Needed: 900 identical sheets a year that serve as floor or ceiling of the lockers in a hospital delivery robot.

- The locker's side walls stand 320 mm apart. Its face frame and back sheet are 439 mm apart. All four are stainless sheet, and the part is joined to them.
- Between the ceiling of a lower locker and the floor of the upper one there are 33 mm, shared by two of these parts back to back.
- As a floor it carries a 15 kg box that slides in and out.
- As a ceiling it holds a light bar and a steel channel, 120 × 34 mm, that anchors the door's stay. The channel lies 180 mm forward of the centre and 43 mm toward the hinges, and is pulled level with 523 N, 16 mm below the ceiling.
- The side toward the locker must be smooth and stand daily disinfectant.

One piece for floor and ceiling means one program and one stack of parts, so it is a plain tray without holes: stainless 304, 1 mm, cut by laser, with four flanges.

The sheet is 320 × 439 and fills the opening between the walls. The flanges are 15 mm high and point away from the locker, so the box slides on a smooth face. Two trays back to back take 30 of the 33 mm. The flanges also lie flat against walls, frame and back, where they are welded, and they stiffen the edges. Two trays back to back leave a slot of only 3 mm between their flanges, too narrow for the tongs of a spot welder. So the welds are made by laser from outside, through wall, frame and back sheet; those through the walls come first, while the walls' outer sides are still free.

A flat 1 mm sheet dishes under 150 N. Plate theory gives at most about 4.5 mm if the load is even; tension in the sheet and a box that stands on its rim make it less. There is room for it below.

The stay's pull runs mostly in the plane of the sheet, where 1 mm is strong. Its tipping moment, 523 × 0.016 = 8.4 N m, is spread by the channel's length.

Each flange stops 2.5 mm short of the corner at both ends, which frees the bends. That leaves a hole 2.5 mm square at each corner, and the rounded bends leave a groove along the walls. After welding, a bead of silicone must fill both, or disinfectant runs in behind the sheet, where nobody can wipe it up.

The model, in build123d:

```python
"""Locker tray. A locker's floor or ceiling."""

from build123d import *

UP, DOWN, FORE, AFT, NEAR, FAR = (Vector(v) for v in [(0, 0, 1), (0, 0, -1), (-1, 0, 0), (1, 0, 0), (0, -1, 0), (0, 1, 0)])
BOTH = (-1, 1)
LOW = (Align.CENTER, Align.CENTER, Align.MIN)
LOCKER_X0 = 32
LOCKER_X1 = 352
FACE_Y = -213
BACK_Y = 228
TRAY_T = 1
TRAY_FLANGE = 15
FRAME_T = 2
LOCKER_W = LOCKER_X1 - LOCKER_X0
LOCKER_D = BACK_Y - FACE_Y - FRAME_T


def beside(points, t):
    """The line that runs t to the left of a line of straights."""
    points = [Vector(p) for p in points]
    lefts = [UP.cross(b - a).normalized() for a, b in zip(points, points[1:])]
    return [p + (a + b) * (t / (1 + a.dot(b))) for p, a, b in zip(points, lefts[:1] + lefts, lefts + lefts[-1:])]


def folded(points, t, radii=None):
    """The section of a bent sheet that lies to the left of points; inside radii of one thickness unless given."""
    right, left = [Vector(p) for p in points], beside(points, t)
    with BuildSketch() as section:
        Polygon(*right, *left[::-1], align=None)
        for k, radius in enumerate(radii or [t] * (len(points) - 2), 1):
            turns_left = (right[k] - right[k - 1]).cross(right[k + 1] - right[k]).Z > 0
            fillet(section.vertices().sort_by_distance(right[k])[0], radius + t * turns_left)
            fillet(section.vertices().sort_by_distance(left[k])[0], radius + t * (not turns_left))
    return section.sketch


def flange(middle, length, back, way, t, width, relief=None):
    """Folds a flange from a sheet's edge, with a relief at each end. middle is on the outer corner; the sheet runs back from it."""
    plane = Plane(origin=middle, x_dir=back, z_dir=back.cross(way))
    with Locations(plane):
        Box(2.5 * t, t, length + 2 * (relief or t), align=(Align.MIN, Align.MIN, Align.CENTER), mode=Mode.SUBTRACT)
    extrude(plane * folded([(0, width), (0, 0), (3 * t, 0)], t), amount=length / 2, both=True)


def tray_flanges(plane, length, width, t, height):
    """Folds all four edges of a sheet that lies on plane, toward its normal."""
    for way, reach, span in [(plane.x_dir, length, width), (plane.y_dir, width, length)]:
        for i in BOTH:
            flange(plane.origin + way * (i * reach / 2), span - 5 * t, way * -i, plane.z_dir, t, height, 2.5 * t)


with BuildPart() as tray:
    Box(LOCKER_W, LOCKER_D, TRAY_T, align=LOW)
    tray_flanges(Plane.XY, LOCKER_W, LOCKER_D, TRAY_T, TRAY_FLANGE)

result = tray.part
```
